- Keeps branches off a strobe lamp that lights the trees to the right of a vehicle driving at 15 km/h. Looking out along the light, the vehicle moves to the left.
- Datum: front edge, top face and centre plane of the lamp's sheet-metal shroud, which is 124 mm wide.
- The lamp's housing is 120 mm wide. Its underside lies 103 mm below the datum top, and its tail ends 218 mm behind the front edge.
- M4 threads on both sides, 14 and 42 mm behind the front edge and 15 mm below the top; the shroud has matching holes.
- The light must leave forward unobstructed.
- Load: a branch pressing with about 100 N on the leading side.
- Sun, rain, dust. 40 needed each year.

In forward driving, branches arrive from one side, so the hood is uneven: a roof, a deep wall on the leading side and a narrow lip on the other. It is 2 mm 5052-H32 sheet, laser cut, given two folds and tumbled, since hands and twigs meet its edges.

It fits over the 124 mm shroud, starts flush with its front edge and runs 245 mm back, 27 mm past the lamp's tail. The leading wall is 108 mm deep outside and so covers the housing's whole side. The lip is 27 mm, enough for the screws.

Four 4.5 mm holes share the shroud's M4 screws. Along the straight part of the housing, a branch can push the wall in by only 2 mm before the housing backs it. The lower tail corners are rounded, 5 mm on the wall and 16 mm on the lip. The wall also has a 5.5 mm hole near its tail.

The part in build123d (millimetres):

```python
"""Right hood. x runs from the front edge to the tail, z up, and the leading side is at -y. The brief's datum lies at x = -92, y = 0, z = 136."""

import math
from build123d import *

X, Y, Z = Vector(1, 0, 0), Vector(0, 1, 0), Vector(0, 0, 1)
CUT = Mode.SUBTRACT


def sin(degrees):
    return math.sin(math.radians(degrees))


def tan(degrees):
    return math.tan(math.radians(degrees))


CLEAR = {3: 3.4, 4: 4.5, 5: 5.5, 6: 6.6, 8: 9, 10: 10.5, 12: 12.5}
STROBE_FACE, STROBE_TOP, STROBE_HALF = -92, 134, 60
SHEET = 2
HOOD_LENGTH, HOOD_LIP, HOOD_SIDE = 245, 27, 108
HOOD_SCREWS = [(STROBE_FACE + 14, 121), (STROBE_FACE + 42, 121)]


def at(origin=(0, 0, 0), z=Z, x=None):
    """The place whose z axis, and as nearly as it can its x axis, point these ways."""
    z = Vector(z).normalized()
    x = Vector(x) if x is not None else Y if abs(z.X) > 0.9 else X
    return Location(Plane(origin, x_dir=x - z * x.dot(z), z_dir=z))


def rounded_line(points, radii, closed=False):
    """Straights through the points, with an arc at each corner that has a radius."""
    points, corners = [Vector(p) for p in points], []
    for k, (p, r) in enumerate(zip(points, radii)):
        if not r:
            corners.append([p])
            continue
        a, b = (points[k - 1] - p).normalized(), (points[(k + 1) % len(points)] - p).normalized()
        half = a.get_angle(b) / 2
        corners.append([p + a * (r / tan(half)), p + (a + b).normalized() * (r / sin(half) - r), p + b * (r / tan(half))])
    with BuildLine() as line:
        for k, corner in enumerate(corners):
            if len(corner) == 3:
                ThreePointArc(*corner)
            onward = corners[(k + 1) % len(corners)][0]
            if (closed or k + 1 < len(corners)) and (onward - corner[-1]).length > 1e-6:
                Line(corner[-1], onward)
    return line.wire()


def anticlockwise(points):
    area = sum(a[0] * b[1] - a[1] * b[0] for a, b in zip(points, [*points[1:], points[0]]))
    return list(points if area > 0 else points[::-1])


def outline(points, plane=Plane.XY):
    """A sketch through corners (u, v) or (u, v, radius)."""
    points = anticlockwise(points)
    with BuildSketch(plane) as sketch:
        add(Face(rounded_line([p[:2] for p in points], [sum(p[2:]) for p in points], closed=True)))
    return sketch.sketch


def beside(points, distance, closed):
    """The corners of the line that runs so far to the left of this one, with concentric arcs."""
    flat, moved = [Vector(p[:2]) for p in points], []
    for k, p in enumerate(flat):
        a, b = (p - flat[k - 1]).normalized(), (flat[(k + 1) % len(flat)] - p).normalized()
        if not closed:
            a, b = b if k == 0 else a, a if k == len(flat) - 1 else b
        q = p + Z.cross(a + b) * (distance / (1 + a.dot(b)))
        r = sum(points[k][2:])
        moved.append((q.X, q.Y, r and max(r - distance * math.copysign(1, a.cross(b).Z), 0)))
    return moved


def bend_radius(t):
    return t if t < 3 else 1.25 * t


def folded(points, t, plane):
    """The section of a bent sheet that lies to the left of this line."""
    middle = beside(points, t / 2, False)
    middle = [(u, v, bend_radius(t) + t / 2 if 0 < k < len(middle) - 1 else 0) for k, (u, v, _) in enumerate(middle)]
    return outline(beside(middle, t / 2, False) + beside(middle, -t / 2, False)[::-1], plane)


def boss(d, points, way, length, mode=Mode.ADD):
    with Locations(*[at(p, way) for p in points]):
        Cylinder(d / 2, length, align=(Align.CENTER, Align.CENTER, Align.MIN), mode=mode)


def holes(d, points, way, depth):
    boss(d, points, way, depth, CUT)


def hood_screws(side, y):
    return [(x, side * y, z) for x, z in HOOD_SCREWS]


closed_side = -1

half, top, x0, x1 = STROBE_HALF + SHEET, STROBE_TOP + SHEET, STROBE_FACE, STROBE_FACE + HOOD_LENGTH
low = {closed_side: top + SHEET - HOOD_SIDE, -closed_side: top + SHEET - HOOD_LIP}
with BuildPart() as piece:
    extrude(folded([(-half, low[-1]), (-half, top), (half, top), (half, low[1])], SHEET, Plane.YZ.offset(x0)), HOOD_LENGTH)
    for s, r in ((closed_side, 5), (-closed_side, 16)):
        fillet(piece.edges().filter_by(Axis.Y).sort_by_distance((x1, s * half, low[s]))[0], r)
    holes(CLEAR[4], hood_screws(-1, 2 * half), Y, 4 * half)
    holes(CLEAR[5], [(x1 - 14, 0, low[closed_side] + 12)], Y * closed_side, 2 * half)

result = piece.part
```
